- Holds one waste vial upright in the fluid bay of a solvent instrument. Three thin tubes enter the vial's cap and tug at it.
- The vial is 27.5 mm across and 142 mm high. It is straight up to 124 mm, and its cap begins at 132 mm. Full, it weighs about 0.1 kg.
- It is changed by hand: lifted out upward, then brought to the front.
- The stand rests on the flat floor of a thermoformed polypropylene drip tray. That floor must stay tight.
- Free floor round the vial's axis: 90 mm to front and rear, 50 mm to each side.
- Spilt solvent of any common kind may stand in the tray.
- 200 a year.

Screws would pierce the tray, so the stand is welded to it. That settles the material: polypropylene, like the tray. It bears alcohols, acetone and acetonitrile, but hexane, toluene and dichloromethane swell and soften it. These may stand in the tray too, so the stand as drawn misses that need, and so does the tray. To meet it, both must be made of stainless steel sheet, with the stand welded in as here. Until then, a spill of these must be wiped up and not left standing.

At 200 a year a mould isn't worth its cost. One strip of 3 mm sheet, 64 mm wide, is cut by laser and bent hot into a C. The vial passes a 28.5 mm hole in each leg, with 0.5 mm of play a side, and stands on the tray's floor.

The top is 120 mm above the tray's floor, and so above the vial's foot. The upper hole so holds the straight glass just below its shoulder, where it best resists the tubes' pull, and leaves 12 mm under the cap for the fingers.

The lower hole keeps the vial's foot in place. The upper one is just 3 mm thick: with that alone, a tug at the cap could lean the vial by about 10° and push its foot some 20 mm to the front or side. In both holes, the vial's play lets it lean by just 0.5°; a tug of 1 N at the cap, to the front or rear, adds some 1.5°, as the upright bends.

The lower leg is 74 mm long, against 48 mm above. It reaches well in front of the vial and gives the weld its length. The upright stands behind, so the front stays open to the hand.

The part in CadQuery (millimetres):

```python
"""Waste stand. It is welded into the drip tray, whose floor so stays whole.

The origin is the instrument's, on the bench: the tray's floor is at z = 15.1, the vial's axis at x = -257, y = -45, and the front is toward -y.
"""

import cadquery as cq

FOOT_H, BASE_T = 8, 5
FLOOR = FOOT_H + BASE_T
VIAL_D = 27.5
WASTE, WASTE_TOP, STAND_T = (-257, -45), 135, 3
TRAY_T = 2
TRAY_BED = FLOOR + 0.1  # its underside is the sheet's free side, and may come out a little full

(x, y), t, z = WASTE, STAND_T, TRAY_BED + TRAY_T
x0, x1, back = x - 32, x + 32, y + 26

# The bent sheet from the side: the lower leg, the web and the upper leg
part = (
    cq.Workplane("YZ", origin=(x0, 0, 0))
    .moveTo(back - 74, z)
    .lineTo(back - 2 * t, z)
    .tangentArcPoint((back, z + 2 * t), relative=False)
    .lineTo(back, WASTE_TOP - 2 * t)
    .tangentArcPoint((back - 2 * t, WASTE_TOP), relative=False)
    .lineTo(back - 48, WASTE_TOP)
    .lineTo(back - 48, WASTE_TOP - t)
    .lineTo(back - 2 * t, WASTE_TOP - t)
    .tangentArcPoint((back - t, WASTE_TOP - 2 * t), relative=False)
    .lineTo(back - t, z + 2 * t)
    .tangentArcPoint((back - 2 * t, z + t), relative=False)
    .lineTo(back - 74, z + t)
    .close()
    .extrude(x1 - x0)
)

# through both legs; the lower one keeps the vial's foot in place
part = part.faces(">Z").workplane(origin=(x, y, WASTE_TOP)).hole(VIAL_D + 1)

result = part
```
